In the nose of an inspection drone this part cools a 60 × 44 mm computer (15 W) and two 38 × 18 mm radio modules (6 W together), staying within 30 K of damp outside air that a 40 mm fan of 11 m³/h blows at its front and a duct leads away upward. From the centre of its upright rear face, x sideways and z up, the computer takes M2 screws at x ±16, z +29 and −7, the modules are bonded at x ±20, z −24, and a circuit board's M3 standoffs stand at x ±45, z ±28. The airframe grips it at x ±50 with M3 screws 9 mm ahead of the rear face at z ±18, the fan's back is 25 mm ahead, on 6 mm spacers, with 2.9 mm thread-forming screws at x ±16, z ±16, and the duct's side walls, x 36 to 37.2, end 3.5 mm ahead; 8,000 are needed a year.

Everything here can share one constant section, so I extrude it in 6063-T6, saw it 68 mm long and drill it in a jig. The fins run upright, the way the air leaves.

The base is 3 mm thick. Seventeen fins, 1 mm thick and 16 mm high, have 17 × 2 × 16 × 68 mm, or 0.037 m², of surface. The sides of the two screw ribs and the base between the fins add 0.007 m². At about 22 W/m²K that is 0.97 W/K in all, so 21 W warm it 22 K above the air in its channels. This air itself warms by 6 K at the fan's full 11 m³/h, 3 K on average, which makes 25 K over the outside air. Half that flow would make it 28 K if the 22 W/m²K held, but this falls with the flow, and below 20 W/m²K the part would pass 30 K; to be tested. The tips stop 6 mm short of the fan, which lets its air spread to the channels behind the hub.

A 3 mm base is too thin for threads. Two 5 mm ribs at x ±16 therefore take the fan's screws from the front and the computer's from behind, at different heights. Flanges 9 mm wide and 13 mm deep at the edges take the standoffs and the airframe's screws. Between the last fin and each flange 5.5 mm stay free for the duct's wall. Black anodising protects it from the damp air.

The model, in CadQuery:

```python
"""Heat sink."""

import cadquery as cq

PILOT = 2.4
TAP_DRILL = {2: 1.6, 3: 2.5, 4: 3.3}
SINK_Y, SINK_Z, SINK_HIGH, SINK_HALF, SINK_FIN = -132, 360, 68, 50, 16
FIN_XS = (0, 3.5, 7, 10.5, 21.4, 24.8, 28.2, 31.6, 35)
FIN_T = 1
SINK_SCREWS = ((-141, 342), (-141, 378))
FAN_P = 32
COMPUTER_Z = 371
FLIGHT_HOLES = (45, 28)


def corners(x, y):
    return [(i * x, j * y) for i in (1, -1) for j in (1, -1)]


def symmetric(half):
    """An outline from its corners on the +x side."""
    return half + [(-x, y) for x, y in reversed(half)]


def sink_profile():
    """The extruded section: a base, two flanges, two screw ribs and seventeen fins."""
    fins = [(x - FIN_T / 2, x + FIN_T / 2) for x in FIN_XS] + [(FAN_P / 2 - 2.5, FAN_P / 2 + 2.5)]
    half = [(FIN_T / 2, -SINK_FIN - 3), (FIN_T / 2, -3)]
    for a, b in sorted(fins)[1:]:
        half += [(a, -3), (a, -SINK_FIN - 3), (b, -SINK_FIN - 3), (b, -3)]
    return symmetric(half + [(SINK_HALF - 9, -3), (SINK_HALF - 9, -13), (SINK_HALF, -13), (SINK_HALF, 0)])


def sink_holes():
    """Holes of (mouth, direction, diameter, depth, thread length if tapped)."""
    holes = [((side * SINK_HALF, y - SINK_Y, z - SINK_Z), (-side, 0, 0), 3, 12, 10.5) for y, z in SINK_SCREWS for side in (1, -1)]
    holes += [((x, 0, z), (0, -1, 0), 3, 10, 7) for x, z in corners(*FLIGHT_HOLES)]
    holes += [((x, -SINK_FIN - 3, z), (0, 1, 0), PILOT, 9, 0) for x, z in corners(FAN_P / 2, FAN_P / 2)]
    return holes + [((x, 0, COMPUTER_Z - SINK_Z + z), (0, -1, 0), 2, 8, 6) for x, z in corners(FAN_P / 2, 18)]


def tapped(at, along, d, depth, thread):
    """A hole as a jig leaves it: a thread stands at its major diameter, and the tap drill runs on past it."""
    drill = TAP_DRILL[d] if thread else d
    profile = [(0, 0)]
    if thread:
        profile += [(d / 2, 0), (d / 2, thread), (drill / 2, thread)]
    else:
        profile += [(drill / 2, 0)]
    # the point of a twist drill
    profile += [(drill / 2, depth), (0, depth + 0.3 * drill)]
    tool = cq.Workplane("XZ").polyline(profile).close().revolve(360, (0, 0), (0, 1))
    place = cq.Plane(origin=at, xDir=(0, 0, 1), normal=along).location
    return cq.Workplane(obj=tool.val().moved(place))


sink = cq.Workplane("XY").polyline(sink_profile()).close().extrude(SINK_HIGH / 2, both=True)
for hole in sink_holes():
    sink = sink.cut(tapped(*hole))

result = sink
```
